A 2.4 L fuel tank has to be strapped down in the middle of a small aircraft, on a level tray.

Positions run aft from the front bulkhead's rear face.
- Tank: 200 × 120 mm, from 57 to 257, 1.9 kg full; 75 N at 4 g. Two 20 mm straps go round tank and tray, at 107 and 217.
- The rear bulkhead's front face is at 274. Both bulkheads are 6 mm thick with slots for 20 mm tabs at ±52 mm.
- A frame from 164 to 170 supports the tray, through an opening 158 mm wide.
- Ahead of that frame, longerons 12 mm wide lie under the tray at ±90 mm. The shell allows 224 mm of width there.
- A 12 mm fuel filter is tied down at 80, 72 mm to the right. A 5 mm vent hose drops through at 15, 66 mm to the left.
- Spilt petrol must not harm it.

The supports decide the outline. Ahead of the middle frame the tray is 208 mm wide, so it lies on both longerons. Behind, it narrows to 148 mm and passes the frame's opening with 5 mm to spare on each side.

It is 3 mm plywood, laser cut and varnished with two-pack polyurethane, which withstands spilt petrol. The longest free length is 164 mm. About 40 N of the tank's load falls there. Even if all of it pressed at mid-length, 40 × 164 / 4 = 1,640 N·mm on some 184 mm³ would give only 9 MPa.

That leaves room for two openings of 70 × 76 mm under the tank, which save weight. Beside them are strap slots of 26 × 4.5 mm, close to the tank's sides so that the straps pull down.

Two small slots take the filter's tie, and a 12 mm hole passes the vent hose. Two tabs at each end enter the bulkheads.

CAD program (FreeCAD, mm):

```python
"""Tank tray.

x runs aft from the aircraft's nose, with the front bulkhead's rear face at x = 1023; y runs to the right, and z up from the tray's underside.
"""

import FreeCAD as App
import Part
from FreeCAD import Vector

SIDES = (-1, 1)  # left, right
PLY = 3
PLY_THICK = 6
HATCH_X = (470, 1020)
VENT_DROP = (1038, -66)
TANK_FRAME_X = 1190
REAR_FRAME_X = 1300
TAB = 20
TANK = (200, 120, 106)
TANK_STRAP_X = (1130, 1240)
STRAP = (20, 1.2)
FILTER, FILTER_X, FILTER_Y = (12, 22), 1103, 72


def extent(pair):
    return pair[1] - pair[0]


def about(centre, size):
    return centre - size / 2, centre + size / 2


def panel(across, up, radius=0):
    """A rectangular plate from and to the given coordinates."""
    plate = Part.makeBox(extent(across), extent(up), PLY, Vector(across[0], up[0], 0))
    if radius:
        plate = plate.makeFillet(radius, [e for e in plate.Edges if e.BoundBox.ZLength > PLY / 2])
    return plate


def slot(x, y, length, width):
    """A round-ended slot along x, given by its middle and overall size."""
    r = width / 2
    left, right = about(x, length - width)
    outline = Part.Wire([
        Part.LineSegment(Vector(left, y - r, 0), Vector(right, y - r, 0)).toShape(),
        Part.Arc(Vector(right, y - r, 0), Vector(right + r, y, 0), Vector(right, y + r, 0)).toShape(),
        Part.LineSegment(Vector(right, y + r, 0), Vector(left, y + r, 0)).toShape(),
        Part.Arc(Vector(left, y + r, 0), Vector(left - r, y, 0), Vector(left, y - r, 0)).toShape(),
    ])
    return Part.Face(outline).extrude(Vector(0, 0, PLY))


FLOOR_TABS = (-52, 52)


def strap_slots(places, reach):
    """For straps that go round something of that half width, each given by its x and the y of its middle."""
    return [slot(x, y + side * (reach + STRAP[1] / 2), STRAP[0] + 6, 4.5) for x, y in places for side in SIDES]


fore, step, aft = HATCH_X[1] + PLY_THICK / 2, TANK_FRAME_X - PLY_THICK / 2, REAR_FRAME_X - PLY_THICK / 2

tray = panel((fore, step), (-104, 104))
tray = tray.multiFuse(
    [panel((fore, aft), (-74, 74))]
    + [panel((fore - PLY_THICK, aft + PLY_THICK), about(y, TAB)) for y in FLOOR_TABS]
).removeSplitter()

openings = [panel(about(x, 70), (-38, 38), 16) for x in TANK_STRAP_X]
openings += strap_slots([(x, 0) for x in TANK_STRAP_X], TANK[1] / 2)
openings += [slot(FILTER_X, FILTER_Y + side * (FILTER[0] + 1) / 2, 8, 3) for side in SIDES]
openings.append(Part.makeCylinder(6, PLY, Vector(*VENT_DROP, 0)))
tray = tray.cut(openings)

result = tray
Part.show(result)
```
